A small air throttle has a needle that is screwed in and out by hand, and this piece carries the needle's M3 x 0.35 thread. It sits in a 5.4 mm socket in the throttle's stem, whose floor is 2.7 mm below the stem's finished top; the stem's thin rim is rolled inward over it. The needle is fitted from below, and its 3.4 mm plunger must stop against this piece so that it can't be screwed out. A lock nut tightens down on the outer end and must not press on the rim. Neither the needle nor the lock nut may turn this piece in its socket. Air at 1.0 MPa pushes the needle outward on a 3.5 mm bore, which makes 9.6 N. The yearly need is 20,000.

A separate threaded piece lets the needle go in from below with a plunger wider than its thread, which is what keeps it captive. The cap is turned in free-cutting C360 brass, since a fine M3 x 0.35 thread needs a clean cut.

It is 5.38 mm across, a close fit in the socket, and 2.8 mm long, which gives eight pitches of thread. The upper edge is a cone from 5.38 to 4.6 mm over 0.6 mm. The rolled rim closes on that cone and holds the cap down against the 9.6 N. On a smooth cone, only friction would keep the needle or the lock nut from turning the cap. The cone therefore has a straight knurl of 32 grooves, 0.1 mm deep at about 0.5 mm pitch, and the rim is rolled down into it. The knurl is cut in, so the cap stays within 5.38 mm, and it stops just short of the crown, which stays whole for the lock nut.

The crown ends 0.1 mm above the rim, so the lock nut bears on the cap and leaves the rim alone. The foot is flat where the plunger meets it, with a bevel outside to enter the socket and a small countersink to start the needle.

The part in FreeCAD (millimetres):

```python
"""Cap. z = 0 is the face that the throttle is screwed against, 16.3 below the stem's finished top; +z is outward."""

import FreeCAD as App
import Part
from FreeCAD import Vector

SMALL_EDGE = 0.2
STEM_FLANGE_TOP = 1.6
BARREL_L = 9.3
BARREL_PLAY = 0.1
BARREL_MID = STEM_FLANGE_TOP + BARREL_PLAY + BARREL_L / 2
HEX_L = 4.2
HEX_AT = BARREL_MID + BARREL_L / 2 + BARREL_PLAY
NECK_L = 1
STEM_TOP = HEX_AT + HEX_L + NECK_L
CAP_BORE, CAP_PLAY, CAP_L, CAP_CROWN_D, CAP_CONE_L = 5.4, 0.02, 2.8, 4.6, 0.6  # the cap carries the needle's thread, and is knurled under the rim
CAP_TOP = STEM_TOP + 0.1  # the lock nut bears on the cap
CAP_LEAD = 0.1  # with the thread's depth, a lead-in of 0.3 for the needle
CAP_D, CAP_FOOT, CAP_SHOULDER = CAP_BORE - CAP_PLAY, CAP_TOP - CAP_L, STEM_TOP - CAP_CONE_L
KNURL_DEPTH, KNURL_GROOVES = 0.1, 32  # cut into the cone at a pitch of about 0.5; the rim rolled into it keeps the cap from turning
NEEDLE_THREAD = 3


def half_section(points):
    """The face that is revolved about z, from (diameter, z) corners."""
    return Part.Face(Part.makePolygon([Vector(d / 2, 0, z) for d, z in points + points[:1]]))


cap = half_section([(NEEDLE_THREAD, CAP_FOOT + CAP_LEAD), (NEEDLE_THREAD + 2 * CAP_LEAD, CAP_FOOT),
                    (CAP_D - 2 * SMALL_EDGE, CAP_FOOT), (CAP_D, CAP_FOOT + 2 * SMALL_EDGE), (CAP_D, CAP_SHOULDER),
                    (CAP_CROWN_D, STEM_TOP), (CAP_CROWN_D, CAP_TOP), (NEEDLE_THREAD, CAP_TOP)]).revolve(Vector(0, 0, 0), Vector(0, 0, 1), 360)

down = Vector((CAP_D - CAP_CROWN_D) / 2, 0, -CAP_CONE_L)  # along the cone, from the crown to the shoulder
start = Vector(CAP_CROWN_D / 2, 0, STEM_TOP) + down * 0.1  # starts clear of the crown
down.normalize()
across = Vector(0, KNURL_DEPTH, 0)
out = Vector(-down.z, 0, down.x) * KNURL_DEPTH
# a square with one corner in the cone, for a 90 degree groove
square = Part.Face(Part.makePolygon([start + across, start + out, start - across, start - out, start + across]))
groove = square.extrude(down * (2 * CAP_CONE_L))
cap = cap.cut([groove.rotated(Vector(0, 0, 0), Vector(0, 0, 1), 360 * (k + 0.5) / KNURL_GROOVES) for k in range(KNURL_GROOVES)])

result = cap
Part.show(result)
```
